- Turns one jaw of a bag claw through 60°, every few seconds.
- Datum: the shaft's middle; everything but the drive is symmetrical.
- Bearings with a 25 mm bore at ±160; their inner rings reach from 145.7 to 179.8.
- Two jaw levers with a 25 bore, hubs 42.4 wide, centred at ±201. Both must point exactly the same way.
- A drive arm of 15 mm steel plate, bored 40.4, centred at +55. Seen from the + end, it points 60° anticlockwise from the levers' keys. An air cylinder pushes it with up to 1,170 N at 100 mm, so 117 N·m, shared by both levers.
- Levers and bearings must stay tight without play, and come off for repair.
- Dusty hall. 800 a year.

I start from 40 mm bright bar in S355. It fits the drive arm's bore as it comes, and it welds well, so the arm can be welded on for good. Only the ends are turned, to 25 mm.

The step at ±145.7 is a 7.5 mm shoulder for the bearing's inner ring. Ring and lever hub stack up against it to 222.2, while the shaft ends at 221.2. That 1 mm lets an end washer clamp both tight. Each end has an M10 thread, 20 deep, for its screw.

Keys carry the torque. Each end takes about 59 N·m, which is 4.7 kN at the shaft's surface. A keyway 8 wide, 36 long and 4 deep has a flank 3.3 mm high and 28 mm long, which bears that at about 50 MPa. Both keyways are cut from the same side, so the two levers line up. The shaft is painted black after welding, with its turned ends masked: bearings and levers have only 0.02 mm of play there, and a coat of paint would fill it.

CAD program (build123d, mm):

```python
"""Jaw shaft."""

import math
from collections import namedtuple
from build123d import *

Cut = namedtuple("Cut", "kind up places d depth cored", defaults=[0])
Turned = namedtuple("Turned", "start outside through front back", defaults=[0, (), ()])


def polar(radius, angle):
    return radius * math.cos(math.radians(angle)), radius * math.sin(math.radians(angle))


ORIGIN = (0, 0)
DRAFT = 1.5
LEAD_IN = 0.8
EDGE_BREAK = 0.5
PITCH = {3: 0.5, 4: 0.7, 5: 0.8, 6: 1, 8: 1.25, 10: 1.5, 12: 1.75, 16: 2, 20: 2.5, 24: 3}
TAP_DRILL = {3: 2.5, 4: 3.3, 5: 4.2, 6: 5, 8: 6.8, 10: 8.5, 12: 10.2, 16: 14, 20: 17.5, 24: 21}
WAYS = {"+X": (1, 0, 0), "-X": (-1, 0, 0), "+Y": (0, 1, 0), "-Y": (0, -1, 0), "+Z": (0, 0, 1), "-Z": (0, 0, -1)}
COUNTERSINK = 22.8
O_RING_LEAD_ANGLE = 30
RIGHT_CHEEK = -120
LEFT_CHEEK = 180
Stop = namedtuple("Stop", "seat angle dampers lug")
STOPS = {"axis 2 front": Stop((398, 580), 90, (-37, 37), (-80, 80)), "axis 2 rear": Stop((63, 850), 32, (-69,), (RIGHT_CHEEK, -32)),
         "axis 3 up": Stop((135, 551), 105, (140,), (105, LEFT_CHEEK)), "axis 3 down": Stop((290, 572), 20, (140,), (105, LEFT_CHEEK))}
WAYS |= {name: (polar(1, stop.angle)[0], 0, polar(1, stop.angle)[1]) for name, stop in STOPS.items()}
JOURNAL = 0.02
BRIDGE_HALF = 140
RAIL_W = 40
RAIL_X = BRIDGE_HALF + RAIL_W / 2
LEVER_X = 201
LEVER_BORE = 25
LEVER_KEY = (8, 7, 36)
KEY_DEPTH = 4
INSERT_SPAN = (-14.3, 19.8)
LEVER_HUB_W, JAW_SHOULDER = 2 * (LEVER_X - RAIL_X - INSERT_SPAN[1]), RAIL_X + INSERT_SPAN[0]
JAW_END = LEVER_X + LEVER_HUB_W / 2 - 1
JAW_SHAFT = Turned(-JAW_END, [(LEVER_BORE - JOURNAL, -JAW_SHOULDER), (40, JAW_SHOULDER), (LEVER_BORE - JOURNAL, JAW_END)])
JAW_SHAFT_CUTS = {f"{up} end thread": Cut("tap", up, [(0, 0, WAYS[up][2] * JAW_END)], 10, 20) for up in ("+Z", "-Z")}
JAW_SHAFT_CUTS["keyways"] = Cut("slot", "+X", [(LEVER_BORE / 2, 0, end * LEVER_X) for end in (1, -1)], (LEVER_KEY[2], LEVER_KEY[0]), KEY_DEPTH)


def outline(points):
    """A closed outline through (u, v) corners; a third figure rounds that corner."""
    bends = []
    for before, (u, v, *radius), after in zip([points[-1], *points], points, [*points[1:], points[0]]):
        corner = Vector(u, v)
        back, ahead = (Vector(*before[:2]) - corner).normalized(), (Vector(*after[:2]) - corner).normalized()
        if radius and radius[0]:
            half = math.acos(back.dot(ahead)) / 2
            leg, rise = radius[0] / math.tan(half), radius[0] / math.sin(half) - radius[0]
            bends.append([corner + back * leg, corner + (back + ahead).normalized() * rise, corner + ahead * leg])
        else:
            bends.append([corner])
    return joined(bends)


def wrapped(circles):
    """The outline that runs anticlockwise round (u, v, radius) circles; a negative radius is a hollow."""
    normals = [math.atan2(b[1] - a[1], b[0] - a[0]) - math.acos((a[2] - b[2]) / math.dist(a[:2], b[:2])) for a, b in zip(circles, [*circles[1:], circles[0]])]
    bends = []
    for (u, v, radius), start, end in zip(circles, [normals[-1], *normals], normals):
        turn = (end - start) % math.tau if radius > 0 else -((start - end) % math.tau)
        bends.append([Vector(u + radius * math.cos(start + turn * f), v + radius * math.sin(start + turn * f)) for f in (0, 0.5, 1)])
    return joined(bends)


def joined(bends):
    with BuildSketch() as sketch:
        with BuildLine():
            for bend, following in zip(bends, [*bends[1:], bends[0]]):
                if len(bend) == 3:
                    ThreePointArc(*bend)
                if (following[0] - bend[-1]).length > 1e-6:
                    Line(bend[-1], following[0])
        make_face()
    return sketch.sketch


def panel(u0, u1, v0, v1, radius=0):
    return outline([(u0, v0, radius), (u1, v0, radius), (u1, v1, radius), (u0, v1, radius)])


def centred(size, radius=0, centre=ORIGIN):
    return panel(centre[0] - size[0] / 2, centre[0] + size[0] / 2, centre[1] - size[1] / 2, centre[1] + size[1] / 2, radius)


def oblong(ends, width):
    return wrapped([(*end, width / 2) for end in ends])


def drafted(sketch, z0, z1, edge=0, draft=DRAFT):
    """A plan outline drawn from z0 to z1 with foundry draft, its far edge rounded."""
    with BuildPart() as part:
        extrude(sketch, abs(z1 - z0), dir=(0, 0, 1), taper=draft)
        if edge:
            fillet(part.edges().group_by(Axis.Z)[-1], edge)
    return Pos(0, 0, z0) * (part.part if z1 > z0 else part.part.mirror(Plane.XY))


def spun(points):
    """The solid of a half section given as (radius, z) corners."""
    with BuildPart() as part:
        revolve(Plane.XZ * outline(points), Axis.Z)
    return part.part


def drill_point(d):
    return d / 2 / math.tan(math.radians(59))


def pilot(cut):
    """Diameter and depth of the drill that goes before a tap or a reamer."""
    if cut.kind == "ream":
        return cut.d - 0.3 if cut.d < 13 else round(cut.d) - 0.5, cut.depth + 0.6
    return TAP_DRILL[cut.d], cut.depth + (3 if cut.kind == "tap" else 4) * PITCH[cut.d]


def thread_depth(cut):
    return cut.depth + (2 * PITCH[cut.d] if cut.kind == "tap through" else 0)


def cutter(cut):
    """What one feature takes away, with its mouth at the origin."""
    if cut.kind == "pad":
        return drafted(centred(cut.d), 0, cut.depth + 1, draft=0)
    if cut.kind == "slot":
        return drafted(oblong([(0, side * (cut.d[0] - cut.d[1]) / 2) for side in (1, -1)], cut.d[1]), 0, -cut.depth, draft=0)
    r, depth = cut.d / 2, cut.depth
    if cut.kind == "face":
        return spun([(0, 0), (r, 0), (r, depth + 1), (0, depth + 1)])
    if cut.kind == "seat":
        return spun([(0, 0), (0, -depth), (r, -depth), (r, -LEAD_IN), (r + LEAD_IN, 0)])
    if cut.kind == "lead-in":
        slope = math.tan(math.radians(O_RING_LEAD_ANGLE))
        return spun([(0, 0), (0, -depth - 1), (r - slope, -depth - 1), (r + depth * slope, 0)])
    if cut.kind == "groove":
        return spun([(cut.cored / 2, 0), (cut.cored / 2, -depth), (r, -depth), (r, 0)])
    if cut.kind == "countersunk":
        return spun([(0, 0), (0, -depth), (r, -depth), (r, r - COUNTERSINK / 2), (COUNTERSINK / 2, 0)])
    if cut.kind in ("bore", "spot", "drill"):
        return spun([(0, 0), (0, -depth - drill_point(cut.d) * (cut.kind == "drill")), (r, -depth), (r, 0)])
    (d, deep), depth = pilot(cut), thread_depth(cut)
    return spun([(0, 0), (0, -deep - drill_point(d)), (d / 2, -deep), (d / 2, -depth), (r, -depth), (r, 0)])


def facing(place, up):
    """The place with its z along up."""
    return Plane(place, x_dir=(0, 1, 0) if up in ("+X", "-X", *STOPS) else (1, 0, 0), z_dir=WAYS[up]).location


def machine(cuts):
    """Takes a table of machined features out of the part that is being built."""
    for faces in (True, False):
        tools = [facing(place, cut.up) * cutter(cut) for cut in cuts.values() if (cut.kind == "face") == faces for place in cut.places]
        if tools:
            add(tools, mode=Mode.SUBTRACT)


def half_section(shape):
    """The (radius, z) corners of a turned shape: up the outside, then down the bore. Outside corners are broken."""
    end, points, z = shape.outside[-1][1], [], shape.start
    for d, top in shape.outside:
        points, z = [*points, (d / 2, z), (d / 2, top)], top
    outside = list(points)
    floors = [*((d, end - depth) for d, depth in shape.front), (shape.through, shape.start + (shape.back[0][1] if shape.back else 0)), *((d, shape.start) for d, _ in shape.back)]
    for d, floor in floors:
        points, z = [*points, (d / 2, z), (d / 2, floor)], floor
    section = []
    for before, corner, after in zip([points[-1], *points], points, [*points[1:], points[0]]):
        back, ahead = Vector(before) - Vector(corner), Vector(after) - Vector(corner)
        broken = corner[0] and (corner in outside or corner[1] in (shape.start, end)) and ahead.cross(back).Z > 0 and min(back.length, ahead.length) > 2 * EDGE_BREAK
        section += [tuple(Vector(corner) + way.normalized() * EDGE_BREAK)[:2] for way in (back, ahead)] if broken else [corner]
    return section


shape = JAW_SHAFT
cuts = JAW_SHAFT_CUTS

with BuildPart() as part:
    revolve(Plane.XZ * outline(half_section(shape)), Axis.Z)
    machine(cuts or {})

result = part.part
```
